- What it does: pushes two neighbouring arc magnets apart in a motor can, with about 8 N, so that they keep their places while the bond cures and afterwards.
- Datum: the can's axis. The can's bore is 28 mm in radius.
- Magnets: 44 mm long, from 18 mm radius out to the can. Their facing edges are radial and 18° apart, so the gap is 8.8 mm wide at the can and 5.6 at the inside.
- An armature of 17.5 mm radius turns inside and must never be touched.
- It is pushed in from the open end of the can.
- -40 to 140 °C, plus motor heat.
- 300,000 a year, three to a motor.

The gap is long, narrow and wider at the outside, which suits a wire hairpin lying along the can. It cannot drop toward the armature, because the gap narrows inward and wedges it against the can.

The wire is 1.5 mm stainless spring steel 301, bent to two 32 mm legs joined by a bow of 3.5 mm radius. In place it is about 36 mm long, within the magnets' 44. The leg tips stand slightly wider than the bow, so they do the pressing.

The hairpin is made more open than it sits: the bow by 3°, and each leg curved evenly outward to a radius of 270 mm. The tips then stand about 5.8 mm further apart than in place, and closing them gives about 8 N. Straight legs, bent 11° open at the bow, would not do: 8 N at the tips bends each leg by 8 x 32³ / (3 x 190,000 x 0.249) = 1.85 mm, so its middle would bulge 0.35 mm outward, where the magnet leaves 0.02 mm. The legs would then press near the bow, several times harder, and overload it. With the curved legs, the bow sees 8 x 35.5 = 284 N mm on a section modulus of 0.33 mm³, or about 860 MPa, which spring-hard wire can hold. It goes in legs first, held closed, and is pushed home by the bow.

The model, in FreeCAD:

```python
"""Magnet spring, drawn as it sits, not as it is when free.

The origin lies midway between the leg tips, 27 mm from the can's axis.
X runs along the can toward its open end, Z away from the can's axis.
Each tip is drawn 0.13 mm into its magnet, which presses it back by that much.
"""

from math import asin, cos, degrees, radians, sin
import FreeCAD as App
import Part
from FreeCAD import Vector

HAIRPIN_WIRE = 1.5
HAIRPIN_LEG = 32
HAIRPIN_R = 3.5
HAIRPIN_TIP = HAIRPIN_R + 0.15
HAIRPIN_SPREAD = degrees(asin((HAIRPIN_TIP - HAIRPIN_R) / HAIRPIN_LEG))


def hairpin_line():
    a = radians(HAIRPIN_SPREAD)
    leg = Vector(HAIRPIN_LEG * cos(a), HAIRPIN_LEG * sin(a), 0)
    tip1 = Vector(0, -HAIRPIN_TIP, 0)
    bend1 = tip1 + leg
    centre = bend1 + Vector(-HAIRPIN_R * sin(a), HAIRPIN_R * cos(a), 0)
    bend2 = bend1 + Vector(0, 2 * HAIRPIN_R * cos(a), 0)
    tip2 = bend2 + Vector(-leg.x, leg.y, 0)
    return Part.Wire([
        Part.LineSegment(tip1, bend1).toShape(),
        Part.Arc(bend1, centre + Vector(HAIRPIN_R, 0, 0), bend2).toShape(),
        Part.LineSegment(bend2, tip2).toShape(),
    ])


line = hairpin_line()
d = HAIRPIN_WIRE

start = Vector(0, -HAIRPIN_TIP, 0)
normal = Vector(cos(radians(HAIRPIN_SPREAD)), sin(radians(HAIRPIN_SPREAD)), 0)
profile = Part.Wire([Part.makeCircle(d / 2, start, normal)])
wire = line.makePipeShell([profile], True, False)

result = wire
Part.show(result)
```
